This wall closes the back of a cooker's tilting cradle. The pot's drive is put in and serviced through it, and cooling air leaves here.

- Datum: the pot's axis, on the wall's outer face. Positions are (side, height), in mm.
- The side walls to be welded on run through (±169, −243), (±169, −199), (±217, −151) and (±217, 50). A hood runs from (±180, 50) to (±110, 120).
- The cradle's bottom lies at −314 and is 270 mm wide. The side walls fold inward there into lips 40 mm wide, mitred at this wall.
- The drive spans −40 to 68 sideways and −185 to 40 in height.
- A vented cover needs M4 threads at side ±111, heights −192, −62 and 68.
- A bottom hatch needs M4 threads at side ±82, 36 mm ahead of this wall. Its opening begins 48 mm ahead.
- Spray and fat outside, warm air inside.
- 1,200 a year.

The outline is set by the walls it joins. What I choose is the opening and how the bottom edge is made.

The window is 200 × 264 mm, from 194 below the axis to 70 above. The drive passes through whole, with at least 9 mm to spare, so it can be replaced without cutting a weld. The cover's threads lie 11 mm outside the window, leaving a flat land for a gasket.

At the bottom the sheet folds forward into a 48 mm lip. It ends at the hatch's edge and holds two of the hatch's clinch nuts. Its ends are cut back by 39 mm each, so that they meet the lips of the side walls instead of lying over them.

Nothing heavy hangs on this wall, so 1.2 mm stainless steel 304 is enough, laser-cut with all its holes and folded once.

The model, in CadQuery:

```python
"""Cradle rear. The origin lies on the pot's axis, 220 mm ahead of the wall's outer face; x runs sideways, y to the rear and z up."""

import cadquery as cq
from math import radians, tan

SKIN = 1.2
CLINCH = {3: (4.2, 6.3, 1.5), 4: (5.4, 7.9, 2), 6: (8.7, 11, 4)}  # self-clinching nuts: hole, body, height
HALF_WIDTH = 310
RAIL_W = 80
INNER = HALF_WIDTH - RAIL_W
GAP = 13
SIDE = INNER - GAP
CRADLE_REAR = 220
CRADLE_TOP = 50
CRADLE_BOTTOM = -314
SHOULDER = -151
STEP_X = 169
STEP_Z = -243
BOTTOM_X = 135
WAIST = SHOULDER - (SIDE - STEP_X)
HOOD_TOP = 120
HOOD_X = 110
FAN_Y = 12
HATCH_X = 95
HATCH_Y = 160
HATCH_SCREWS = [*[(x, y) for x in (-82, 82) for y in (-172, 172)], (-107, 0), (107, 0)]
REAR_WINDOW, REAR_WINDOW_Z = (200, 264), -62
REAR_SCREWS = [(x, z) for x in (-111, 111) for z in (-130, 0, 130)]
shifted = lambda points, by: [(x + by[0], y + by[1]) for x, y in points]


def setback(angle, t):
    """From a bend's corner on the sheet's outer face to where its radius starts."""
    return (2 * t if angle > 0 else t) * tan(radians(abs(angle) / 2))


def symmetric(half):
    """The whole outline from its right half, given from the bottom up."""
    return [*half, *[(-x, y) for x, y in reversed(half)]]


FLANK = [(STEP_X, WAIST), (SIDE, SHOULDER), (SIDE, CRADLE_TOP)]
BOTTOM_LIP = BOTTOM_X - HATCH_X
REAR_LIP = CRADLE_REAR - FAN_Y - HATCH_Y
HOOD_EAVES = HOOD_X + HOOD_TOP - CRADLE_TOP - SKIN

t = SKIN
low, half = CRADLE_BOTTOM + setback(90, t), BOTTOM_X - 1.5
bend_y = CRADLE_REAR - setback(90, t)
tip_y = CRADLE_REAR - REAR_LIP
tip_half = half - (BOTTOM_LIP - 1)

# Rear wall with its window and screw holes
wall = (
    cq.Workplane("XZ", origin=(0, CRADLE_REAR, 0))
    .polyline(symmetric([(half, low), (STEP_X, STEP_Z), *FLANK, (HOOD_EAVES + t, CRADLE_TOP), (HOOD_X, HOOD_TOP)]))
    .close()
    .extrude(t)
)
window_plane = cq.Workplane("XZ", origin=(0, CRADLE_REAR, REAR_WINDOW_Z))
window = window_plane.rect(*REAR_WINDOW).extrude(t).edges("|Y").fillet(10)
rear_holes = window_plane.pushPoints(REAR_SCREWS).circle(CLINCH[4][0] / 2).extrude(t)
wall = wall.cut(window).cut(rear_holes)

# Bend and bottom lip
bend = (
    cq.Workplane("XY", origin=(0, bend_y, low))
    .center(0, 1.5 * t)
    .rect(2 * half, t)
    .revolve(90, (0, -1.5 * t, 0), (-1, -1.5 * t, 0))
)
lip = (
    cq.Workplane("XY", origin=(0, 0, CRADLE_BOTTOM))
    .polyline(symmetric([(tip_half, tip_y), (half, bend_y)]))
    .close()
    .extrude(t)
)
lip_holes = (
    cq.Workplane("XY", origin=(0, 0, CRADLE_BOTTOM))
    .pushPoints(shifted([p for p in HATCH_SCREWS if p[1] > 0], (0, FAN_Y)))
    .circle(CLINCH[4][0] / 2)
    .extrude(t)
)

result = wall.union(bend).union(lip.cut(lip_holes))
```
